A motor's holding brake works across a 0.3 mm air gap. The pieces round it vary by more than that, so a spacer between the brake's body and its seat sets the gap after gauging.
- The distance to fill lies between 0.3 and 0.8 mm, usually 0.5.
- Brake body: 90 mm outside, 48 mm bore, flat back.
- Seat: recess of 90.05 mm, with a 45 mm hole in the middle.
- Centred on the axis, on a radius of 39 mm: four M5 screws at 45, 135, 225 and 315 degrees; two brake leads of 1.3 mm leave at 90 degrees; a 2.5 mm gauge pin passes at 270 degrees.
- The screws clamp it, and the joint takes 23 N m.
- Heat to 110 °C; it must not creep, rust or shed burrs into the gap.
- One per motor, 4,000 a year, in several thicknesses.

The gap depends on this thickness, so the spacer must be hard, flat sheet that doesn't settle under the screws. Stainless 304 needs no coating, which would add to the thickness. Laser cutting lets one program cut every thickness of the set; the usual one is 0.5 mm. It leaves burrs on the lower edges, which could hold the shim off its seat or come loose into the gap, so every shim must be deburred on both faces, holes included, before it is fitted.

The disc is 89 mm outside, so it drops into the 90.05 mm recess with 0.5 mm all round. Its 50 mm bore stays 1 mm back from the brake's own bore. That leaves a wide ring under the brake's back to carry the clamping force.

Four 5.5 mm holes clear the M5 screws. The leads and the gauge pin both get an 8 mm hole, though the pin needs far less. With equal holes the shim is the same either way up and after half a turn. A quarter turn would still block the leads, but they stand out of the brake's back, so the fitter sees it.

CAD program (CadQuery, mm):

```python
"""Brake shim."""

import math
import cadquery as cq

THREAD = {2.5: (0.45, 2.05, 2.9), 3: (0.5, 2.5, 3.4), 4: (0.7, 3.3, 4.5), 5: (0.8, 4.2, 5.5), 8: (1.25, 6.8, 9)}
BRAKE_LEAD_HOLE = 8
BRAKE_SOCKET_ANGLE = 90
BRAKE_D = 90
BRAKE_BORE = 48
BRAKE_SCREW_R = 39
BRAKE_SHIM = 0.5  # sets the gap: chosen from 0.3 to 0.8 after gauging from the rear bearing's shoulder to the armature and to the poles


def polar(r, angle):
    return r * math.cos(math.radians(angle)), r * math.sin(math.radians(angle))


def four(x, y):
    return [(x, y), (-x, y), (-x, -y), (x, -y)]


BRAKE_SCREWS = four(*polar(BRAKE_SCREW_R, 45))
BRAKE_LEADS, GAUGE = polar(BRAKE_SCREW_R, BRAKE_SOCKET_ANGLE), polar(BRAKE_SCREW_R, BRAKE_SOCKET_ANGLE + 180)
SHIM_BORE, SHIM_D = BRAKE_BORE + 2, BRAKE_D - 1

result = (
    cq.Workplane("XY")
    .circle(SHIM_D / 2)
    .circle(SHIM_BORE / 2)
    .pushPoints(BRAKE_SCREWS)
    .circle(THREAD[5][2] / 2)
    .pushPoints([BRAKE_LEADS, GAUGE])
    .circle(BRAKE_LEAD_HOLE / 2)
    .extrude(BRAKE_SHIM)
)
```
